On top of a milling machine's column sits a part that swivels by hand and guides the ram, 300 a year. From the swivel axis and the column's top face (z = 0, 338 x 340 mm), it centres in a 276 bore and is clamped to a loose cross under a 30 mm deck, with M12 threads at x ±112, y ±60; above, it takes the ram's 60 degree dovetail along y, 144 wide at its tip at z 108 and 30 deep, with an 11 mm tapered gib on the right, and a pinion across it at z 87 with journals of 16 and 42, the larger ending at x 148. The ram slides 356, and at either end of its travel its dovetail reaches only 163 past the axis on one side; clamped, the turret must hold 1,500 N at a cutter 772 from the axis, or 1,160 N m.

The turret joins a round, clamped foot to a long straight guide, and sand-cast GJL-300 gives both in one stiff piece, with iron ways that can be scraped. The foot is 334 across, as wide as the column's top allows, and has a 10 mm deep spigot. Four M12 bolts at 30 kN each hold it by friction at a mean radius of 152: 4 x 30,000 x 0.15 x 0.152 = 2,740 N m, over twice the 1,160 asked. The guide is 460 long, more than three times the dovetail's width, so that the ram runs straight. Two lock screws press on the gib at 150 either side of the axis. The ram's dovetail still reaches 13 past them at both ends of its travel. The inside is cored out, but a post 44 across is left round each bolt to carry its clamping force straight down. A boss on the right carries the pinion's 42 mm bore out to x 148.

The part in FreeCAD (millimetres):

```python
"""Turret."""

import math
import FreeCAD as App
import Part
from FreeCAD import Vector

X, Y, Z = Vector(1, 0, 0), Vector(0, 1, 0), Vector(0, 0, 1)
RUN = 0.05  # play of a running fit, off the shaft
DRAFT, STOCK = 1.5, 4  # of sand castings: degrees, and stock for machining
EDGE = 0.5  # the chamfer that breaks a machined edge
AXES = {"X": X, "Y": Y, "Z": Z}


def outline(axis, points, w):
    """A closed wire square to an axis at w, through corners (u, v) or (u, v, radius)."""
    place = {"X": lambda u, v: Vector(w, u, v), "Y": lambda u, v: Vector(u, w, v), "Z": lambda u, v: Vector(u, v, w)}[axis]
    knots = [place(p[0], p[1]) for p in points]
    bends = []
    for i, p in enumerate(points):
        corner, radius = knots[i], p[2] if len(p) > 2 else 0
        if radius:
            a = (knots[i - 1] - corner).normalize()
            b = (knots[(i + 1) % len(knots)] - corner).normalize()
            half = a.getAngle(b) / 2
            reach = radius / math.tan(half)
            middle = (a + b).normalize() * (radius / math.sin(half) - radius)
            bends.append([corner + a * reach, corner + middle, corner + b * reach])
        else:
            bends.append([corner])
    edges = []
    for i, bend in enumerate(bends):
        if len(bend) == 3:
            edges.append(Part.Arc(*bend).toShape())
        edges.append(Part.LineSegment(bend[-1], bends[(i + 1) % len(bends)][0]).toShape())
    return Part.Wire(edges)


def corners(u0, u1, v0, v1, r=0):
    return [(u0, v0, r), (u1, v0, r), (u1, v1, r), (u0, v1, r)]


def both_sides(half):
    """A whole outline from its half at u > 0."""
    return half + [(-p[0], *p[1:]) for p in reversed(half)]


def prism(axis, points, start, end):
    return Part.Face(outline(axis, points, start)).extrude(AXES[axis] * (end - start))


def rods(places, d, start, end):
    """A cylinder along each place, which is a point and a direction."""
    return [Part.makeCylinder(d / 2, end - start, at + way * start, way) for at, way in places]


def turned(points, seam=0):
    """A profile of (radius, z) revolved about z, from the angle seam."""
    solid = Part.Face(outline("Y", points, 0)).revolve(Vector(0, 0, 0), Z, 360)
    return solid.rotated(Vector(0, 0, 0), Z, seam)


def edge_break(axis, u, v, du, dv, start, end):
    """What a chamfer cutter sweeps along the edge at (u, v); du and dv are 1 or -1, out of the metal."""
    return prism(axis, [(u - du * (EDGE + 1), v + dv), (u + du, v + dv), (u + du, v - dv * (EDGE + 1))], start, end)


PITCH = {3: 0.5, 6: 1, 8: 1.25, 10: 1.5}
CLEAR = {10: 11, 12: 13.5}
WASHER = {12: (13, 24, 2.5)}


def tap(places, d, length):
    """Tapped holes, with the core hole beyond the thread."""
    pitch = PITCH[d]
    return rods(places, d - pitch, -length - 4 * pitch, 0) + rods(places, d, -length - 1.5 * pitch, 1)


SLOPE = 1 / math.tan(math.radians(60))
GIB_T, GIB_TAPER, GIB_SINK, LIP_CHAMFER = 11, 1 / 50, 6, 1
GIB_SET, GIB_SEAT_D = 12, 21  # its screws drive a gib in so far, which takes up 0.24
LOCK_BORE, LOCK_PLUNGER_L = 8.5, 10  # a plunger lies in the tap hole between each lock screw and its gib

COLUMN_MOUTH = 276
SCALE_T = 0.8
TURRET_R, TURRET_H, TURRET_W, TURRET_L, TURRET_EAVE = 167, 138, 230, 460, 52

# The ram's 60 degree dovetail: y points up from the tongue's tip to its root, z along -Y.
# WAY_RELIEF is the room under the tip.
WAY_HALF, WAY_DEPTH, WAY_RELIEF = 72, 30, 2
WAY_Z = TURRET_H - WAY_DEPTH


def way_edge(y):
    return WAY_HALF + RUN / 2 - SLOPE * y


def gib_back(y, z):
    return way_edge(y) + GIB_T + GIB_TAPER * z


def gib_seats():
    """The screws at the gib's thick and thin end, each driven home."""
    y, z = WAY_DEPTH / 2, TURRET_L / 2 - GIB_SINK - GIB_SET
    return [(Vector(gib_back(y, s * z) + 7.5, -s * z, WAY_Z + y), Y * -s) for s in (1, -1)]


def gib_seat_bores():
    """The seats for the gib's screws, with their seams in the open channel."""
    bores = []
    for at, way in gib_seats():
        bore = Part.makeCylinder(GIB_SEAT_D / 2, GIB_SINK + GIB_SET + 2)
        seam = X * -1
        bore.Placement = App.Placement(at - way, App.Rotation(seam, way.cross(seam), way, "ZXY"))
        bores.append(bore)
    return bores


def lock(z):
    """The place of the lock screw behind a plunger."""
    y = WAY_DEPTH / 2
    return Vector(gib_back(y, z) + LOCK_PLUNGER_L, -z, WAY_Z + y), X


def channel():
    """The hollow half, tapered on the gib's side, with chamfered lips."""
    floor, lip, out = -WAY_RELIEF, WAY_DEPTH - LIP_CHAMFER, 2 * LIP_CHAMFER
    sections = []
    for z in (-TURRET_L / 2 - 2, TURRET_L / 2 + 2):
        points = [(-way_edge(floor), floor), (gib_back(floor, z), floor), (gib_back(lip, z), lip), (gib_back(lip, z) + out, lip + out),
                  (-way_edge(lip) - out, lip + out), (-way_edge(lip), lip)]
        sections.append(outline("Y", [(u, WAY_Z + v) for u, v in points], -z))
    return Part.makeLoft(sections, True, True)


RAM_LOCK_AT = 150
RAM_LOCKS = [lock(RAM_LOCK_AT), lock(-RAM_LOCK_AT)]
RACK_MODULE = 2
RAM_PINION_TEETH = 18
RACK_W = 20
RACK_DROP = 3
RACK_ROOM = corners(-RACK_W / 2 - 2, RACK_W / 2 + 2, TURRET_H - WAY_DEPTH - 7, TURRET_H)
PINION_Z = TURRET_H - WAY_DEPTH - RACK_DROP - RACK_MODULE * RAM_PINION_TEETH / 2
RAM_PINION = (Vector(0, 0, PINION_Z), X)
RAM_PINION_BOSS, RAM_PINION_GROOVE = 148, 136
TURRET_BOLT_AT = (112, 60)
TURRET_MOUTH = 200
TURRET_BREAKS = [edge_break("Y", s * TURRET_W / 2, TURRET_H, s, 1, -TURRET_L / 2, TURRET_L / 2) for s in (-1, 1)]
TURRET_BOLTS = [(Vector(u * TURRET_BOLT_AT[0], v * TURRET_BOLT_AT[1], 74), Z) for u in (-1, 1) for v in (-1, 1)]
TURRET_SEATS = [(at - Z * WASHER[12][2], way) for at, way in TURRET_BOLTS]
RAM_STOP_SCREW, RAM_STOP_SHANK = (Vector(-TURRET_W / 2, 0, TURRET_H - 15), X * -1), 35
RAM_PINION_NUT = (Vector(RAM_PINION_GROOVE, 27, PINION_Z), Y)
RAM_PINION_SCREW = (RAM_PINION_NUT[0] + Y * 7.2, Y)


def scale_screws():
    """The screws at both ends of the scale, which reads 90 degrees each way from -Y."""
    reads, width = 90, 37
    angle = reads + math.degrees(12 / TURRET_R) / 2
    places = []
    for s in (-1, 1):
        a = math.radians(-90 + s * angle)
        way = Vector(math.cos(a), math.sin(a), 0)
        places.append((way * (TURRET_R + SCALE_T) + Z * (1 + width / 2), way))
    return places


def turret_core():
    """The hollow, with a post round each bolt and the bosses of the ram's pinion."""
    roof = TURRET_H - WAY_DEPTH - 16
    # the seams of the hollow and of the posts lie where post and wall meet
    seam = math.degrees(math.atan2(TURRET_BOLT_AT[1], TURRET_BOLT_AT[0]))
    core = turned([(0, -14), (TURRET_MOUTH / 2, -14), (TURRET_MOUTH / 2, 14), (TURRET_R - 20, 14, 8), (TURRET_R - 20, TURRET_EAVE - 4),
                   (115, roof, 8), (0, roof)], seam)
    core = core.fuse(prism("Y", corners(16 - TURRET_W / 2, TURRET_W / 2 - 16, TURRET_EAVE + 13, roof, 8), 18 - TURRET_L / 2, TURRET_L / 2 - 18))
    core = core.removeSplitter()
    for (at, way), post in zip(TURRET_BOLTS, rods(TURRET_BOLTS, 44, -70, 20)):
        core = core.cut(post.rotated(at, Z, math.degrees(math.atan2(at.y, at.x))))
    for boss in rods([RAM_PINION], 36, -50, -RACK_W / 2) + rods([RAM_PINION], 60, 100, TURRET_R):
        core = core.cut(boss)
    return core


def turret_casting():
    spigot, slant = COLUMN_MOUTH / 2 + STOCK, math.tan(math.radians(DRAFT))
    casting = turned([(0, -14), (spigot - 0.5, -14), (spigot, -STOCK), (TURRET_R + 2.5, -STOCK), (TURRET_R + STOCK, TURRET_EAVE),
                      (TURRET_R + 3.5, TURRET_EAVE + 2), (TURRET_R - 2.5, TURRET_EAVE + 2), (128, 106, 20), (0, 106)], 90)
    sections = []
    for z in (TURRET_EAVE, TURRET_H + STOCK):
        inset = (z - TURRET_EAVE) * slant
        u, v = TURRET_W / 2 + 2.5 - inset, TURRET_L / 2 + 1 - inset
        sections.append(outline("Z", corners(-u, u, -v, v, 14 - inset), z))
    casting = casting.fuse(Part.makeLoft(sections, True, True))
    boss = prism("X", both_sides([(30, TURRET_EAVE), (28.3, PINION_Z + 29, 28)]), 100, RAM_PINION_BOSS + 10)
    end = RAM_PINION_BOSS + STOCK
    boss = boss.common(prism("Y", [(0, TURRET_EAVE), (end, TURRET_EAVE), (end - (TURRET_H - TURRET_EAVE) * slant, TURRET_H), (0, TURRET_H)], -50, 50))
    return casting.fuse(boss).cut(turret_core())


def pinion_room():
    """The room for the rack and the bore for its pinion, which end on one plane."""
    rack = prism("Y", RACK_ROOM, -TURRET_L, TURRET_L)
    bore = rods([RAM_PINION], 42, -RACK_W / 2 - 2, TURRET_R)[0]
    return rack.fuse(bore).removeSplitter()


turret = turret_casting()
turret = turret.common(turned([
    (0, -10), (COLUMN_MOUTH / 2 - RUN, -10), (COLUMN_MOUTH / 2 - RUN, 0), (TURRET_R, 0), (TURRET_R, TURRET_EAVE + 2.5), (TURRET_R + 13, TURRET_EAVE + 2.5),
    (TURRET_R + 13, 0), (TURRET_L, 0), (TURRET_L, TURRET_H), (0, TURRET_H)]))

cuts = [channel()]
cuts += gib_seat_bores()
cuts.append(pinion_room())
cuts += TURRET_BREAKS
cuts += rods([RAM_PINION], 16, -40, 0)
cuts += rods([RAM_PINION], 64, RAM_PINION_BOSS, TURRET_R + 5)
cuts += rods([RAM_PINION_NUT, RAM_STOP_SCREW], 18, 0, 60)
cuts += rods([RAM_STOP_SCREW], CLEAR[10], -RAM_STOP_SHANK, 0)
cuts += rods(RAM_LOCKS, 10, -3, 40)
cuts += rods(RAM_LOCKS, LOCK_BORE, -LOCK_PLUNGER_L - 4, 0)
cuts += rods(TURRET_SEATS, CLEAR[12], -130, 1)
cuts += rods(TURRET_SEATS, 2.5 * 12, 0, 80)
cuts += tap(gib_seats(), 8, 25)
cuts += tap([RAM_STOP_SCREW], 10, 65)
cuts += tap([RAM_PINION_SCREW], 6, 16)
cuts += tap(scale_screws(), 3, 6)
for tool in cuts:
    turret = turret.cut(tool)

result = turret
Part.show(result)
```
